The arms of a 700 mm drone fold at a pinned joint, and in flight one hand-turned part has to hold each joint shut. Positions run along the arm from the joint's face. Inboard, the fixed half is 24.7 mm across, then carries an M26 x 1 male thread from 5.5 to 12.6 mm, a greased O-ring of 24 x 1.5 mm behind it, and a 28 mm collar at 15.1 mm. Outboard, the folding half is 24.7 mm across up to 6.2 mm, then tapers at 45 degrees to a 21 mm sleeve, which has a wire stop at 35.6 mm. The part must slide clear of the face before the arm folds, and never come off. Lift bends the joint with 6.1 N m. It works in rain and dust, and 1,200 are wanted each year.

A threaded sleeve that spans the joint does the work. It screws onto the fixed half, and its inner 45 degree cone pulls the folding half against it. Between thread and cone a 24.8 mm bore runs over both halves with 0.05 mm a side, which keeps them in line.

Everything is round, so it is turned from 6061-T6 and anodised. The outside is 29.5 mm. The thinnest wall under load, 1.65 mm, is at the thread's relief. If the ring carried all 6.1 N m there, its section of 950 mm3 would see 6.4 MPa.

Behind the thread, the mouth is bored to 26.6 mm. The O-ring stands 27 mm across, so it is squeezed 0.2 mm a side. That keeps water out at the mouth, and its drag keeps the ring from working loose. At the outboard end only the bare metal cone bars the way, so some water can creep into the joint; a rubber seal round the wires, inside the fixed half, keeps it out of the drone's body. The mouth ends 0.3 mm short of the collar, so the cone seats first.

The ring ends 11 mm outboard, which leaves 24.6 mm of travel to the wire stop. Its mouth then stands 9.8 mm past the joint's face, and the arm is free to fold.

The part in FreeCAD (millimetres):

```python
"""Arm ring."""

import FreeCAD as App
import Part
from FreeCAD import Vector

NOSE_D = 24.7
ARM_THREAD = 26
SLEEVE_D = 21
RING_D, RING_MOUTH, RING_END = 29.5, -14.8, 11
ARM_RING_OUT = [(RING_D - 0.8, RING_MOUTH), (RING_D, RING_MOUTH + 0.4), (RING_D, RING_END - 2), (RING_D - 4, RING_END)]
ARM_RING_IN = [(27.2, RING_MOUTH), (26.6, RING_MOUTH + 0.4), (26.6, -12.5), (ARM_THREAD, -12.2), (ARM_THREAD, -3.3), (NOSE_D + 0.1, -3.3), (NOSE_D + 0.1, 6.15), (SLEEVE_D + 0.2, 7.95), (SLEEVE_D + 0.2, RING_END)]
ARM_RING_RELIEF = (ARM_THREAD + 0.2, -5.3, 2)


def half_section(outside, inside):
    """The section of a turned piece, from its outer and inner profile."""
    points = [Vector(d / 2, 0, z) for d, z in [*outside, *reversed(inside)]]
    return Part.Face(Part.makePolygon(points + points[:1]))


def groove_section(groove, open_to):
    d, z, width = groove
    return half_section([(d, z), (d, z + width)], [(open_to, z), (open_to, z + width)])


ring = half_section(ARM_RING_OUT, ARM_RING_IN).revolve(Vector(0, 0, 0), Vector(0, 0, 1), 360)
relief = groove_section(ARM_RING_RELIEF, 20).revolve(Vector(0, 0, 0), Vector(0, 0, 1), 360)

result = ring.cut(relief).removeSplitter()
Part.show(result)
```
